Two upright supports carry the steering shelf in a small boat's stern; design the one piece that serves both sides, 60 a year. Datum: the after face of a bulkhead, at the hull's inside bottom. From there the bottom rises aft at 10 degrees. The shelf is 12 mm plywood. Its underside is level, 170 mm above the datum, and it reaches from 277 to 617 mm aft. The support stands 110 mm off the centreline and is bonded to hull and bulkhead. The rudder pushes the shelf sideways with up to 440 N, shared by both supports. A motor cable and a servo cable must cross from outboard to the centreline between 90 and 155 mm aft, about 132 mm above the datum. Bilge water has to reach a drain at the bulkhead's foot, on the centreline.

A flat web bonded along the hull turns the shelf's side load into the bottom. Near the rudder it is about 77 mm high. With 220 N spread over the shelf's 340 mm, 9 mm plywood sees about 4 MPa, so 9 mm is ample.

The lower edge follows the rising bottom and the top is level, so the web tapers from about 170 mm to 62. Two tenons, 60 mm long and 11 high, stand up into the shelf 110 mm either side of its middle. They locate it and carry the side load without relying on a butt joint. Their roots keep the router's 3.5 mm radius.

Two slots of 140 x 56 mm lie under the top edge. The fore one passes both cables. At the lower fore corner a 32 mm circle is cut away. That is the lowest point of the bay, so water from outboard runs through there to the drain.

CAD program (build123d, mm):

```python
"""Stern stringer, drawn flat: x runs aft, y up, and z through its thickness. The brief's datum lies at x = 2723, y = 1199.6."""

import functools
import math
from build123d import *

BOND = 0.08  # between bonded faces that are pressed together
DECK_Z, DECK_T = 1550, 4
SHEER_Z = DECK_Z - DECK_T - BOND
FLOOR_Z, RUN_Y, RUN = 1095, 2130, 10  # inside of the flat bottom, where the run begins, and its rise
LINES = [((80, 112, 78, 16, -8, 65), (12, 3, 3, 3, 3, 3)),
         ((80, 112, 78, 16, -8, 65), (52, 16, 13, 13, 13, 6)),
         ((140, 154, 128, 76, 58, 112), (136, 52, 28, 25, 23, 10)),
         ((275, 280, 265, 245, 240, 250), (220, 132, 80, 64, 58, 22)),
         (500, (320, 240, 170, 145, 130, 48)),
         (790, (388, 330, 275, 240, 215, 95)),
         (1100, (405, 380, 350, 325, 295, 135)),
         (1500, (413, 400, 385, 372, 348, 165)),
         (1830, (413, 402, 390, 380, 358, 175)),
         (RUN_Y, (413, 402, 390, 380, 360, 180)),
         (2430, (413, 403, 392, 384, 365, 190)),
         (2750, (413, 403, 392, 384, 368, 210)),
         (3050, (413, 401, 390, 382, 368, 235)),
         ((3300, 3298, 3294, 3290, 3290, 3270), (412, 400, 388, 379, 366, 258)),
         ((3425, 3422, 3414, 3404, 3402, 3340), (412, 404, 394, 384, 368, 268)),
         ((3478, 3474, 3466, 3456, 3452, 3385), (411, 404, 394, 384, 368, 270)),
         ((3478, 3474, 3466, 3456, 3452, 3385), (360, 355, 350, 342, 330, 236))]
HEIGHTS = (1, 0.78, 0.45, 0.1, 0, 0)  # of the six points in each row of LINES, as shares of the depth
LAST = len(LINES) - 1
THIN_PLY = 6
PLY = 9
MID_PLY = 12
CUTTER_R = 3.5
AFT_WALL_Y = 2720
LIMBER_D = 32
TENON = 60
STRAP_WAY = (60, 12)
STEER_Z, STEER_Y, STEER = 1370, 3170, (270, 340)
UP = (0, 0, 1)
PORT = (1, 0, 0)
CUT = Mode.SUBTRACT


def tan(a):
    return math.tan(math.radians(a))


def at(point, z=UP, x=None):
    """A place whose z axis points along z."""
    return Location(Plane(origin=point, z_dir=z, x_dir=x))


def corners(shape, points):
    """The vertices of a sketch at these points."""
    return [v for v in shape.vertices() if any(math.dist((v.X, v.Y), p) < 0.01 for p in points)]


def floor_z(y):
    return FLOOR_Z + max(y - RUN_Y, 0) * tan(RUN)


@functools.cache
def net():
    """The lines as a control net, continued past stem and transom so that the sides run smoothly into them."""
    columns = []
    for stations, breadths in LINES:
        stations = stations if isinstance(stations, tuple) else (stations,) * len(HEIGHTS)
        columns.append([(x, y, floor_z(y) + h * (SHEER_Z - floor_z(y))) for x, y, h in zip(breadths, stations, HEIGHTS)])
    past = lambda column, end: [(2 * e[0] - x, y, z) for (x, y, z), e in zip(column, end)]
    return [past(columns[2], columns[0]), past(columns[1], columns[0]), *columns, past(columns[-2], columns[-1]), past(columns[-3], columns[-1])]


def inside(u, v):
    """A point of the port side: u from stem (0) to transom (LAST), v from sheer (0) to bottom (1)."""
    j = math.floor(u)
    t = u - j
    along = ((1 - t) ** 3 / 6, (3 * t ** 3 - 6 * t * t + 4) / 6, (-3 * t ** 3 + 3 * t * t + 3 * t + 1) / 6, t ** 3 / 6)
    down = [math.comb(5, k) * v ** k * (1 - v) ** (5 - k) for k in range(6)]
    terms = [(a * b, p) for a, column in zip(along, net()[j + 1:j + 5]) for b, p in zip(down, column)]
    return Vector(*(sum(w * p[i] for w, p in terms) for i in range(3)))


def slopes(u, v, step=0.001):
    """The way down the side, and the outward normal."""
    down = inside(u, v + step) - inside(u, v - step)
    return down, down.cross(inside(u + step, v) - inside(u - step, v)).normalized()


def skin(u, v, offset):
    """That point moved outward; at the sheer it stays level."""
    down, normal = slopes(u, v)
    point = inside(u, v) + normal * offset
    return point - down * (normal.Z * offset / down.Z) if v == 0 else point


def solve(function, low, high):
    """Where a rising function passes zero."""
    for _ in range(22):
        middle = (low + high) / 2
        low, high = (middle, high) if function(middle) < 0 else (low, middle)
    return middle


def station(y, v):
    return solve(lambda u: inside(u, v).Y - y, 0, LAST)


def on_bottom(x, y):
    """A place on the inside of the flat bottom, looking up."""
    u = station(y, 1)
    return at((x, y, inside(u, 1).Z), Vector(PORT).cross(inside(u + 0.01, 1) - inside(u - 0.01, 1)), PORT)


TENON_PITCH = 220
first = AFT_WALL_Y + THIN_PLY / 2 + BOND
last = STEER_Y + STEER[1] / 2
top = STEER_Z
middle = STEER_Y
tenon = MID_PLY - 1
windows = [AFT_WALL_Y + 100, AFT_WALL_Y + 270]
limber = AFT_WALL_Y + THIN_PLY / 2 + 4
straps = ()

keel = [tuple(skin(station(first + (last - first) * k / 12, 1), 1, -BOND))[1:] for k in range(13)]
roots = [(middle + s * TENON_PITCH / 2 + t * TENON / 2, top) for s in (1, -1) for t in (1, -1)]
with BuildPart() as part:
    with BuildSketch() as side:
        with BuildLine():
            Spline(*keel)
            Polyline(keel[0], (keel[0][0], top), (keel[-1][0], top), keel[-1])
        make_face()
        with Locations(*[(middle + s * TENON_PITCH / 2, top) for s in (1, -1)]):
            Rectangle(TENON, 2 * tenon)
        fillet(corners(side, roots), CUTTER_R)
        with Locations(*[(y, top - 48) for y in windows]):
            SlotOverall(140, 56, mode=CUT)
        with Locations((limber, on_bottom(0, limber).position.Z)):
            Circle(LIMBER_D / 2, mode=CUT)
        for y in straps:
            with Locations((y, top)):
                RectangleRounded(STRAP_WAY[0], 2 * STRAP_WAY[1], 5, mode=CUT)
    extrude(amount=PLY, dir=UP)

result = part.part
```
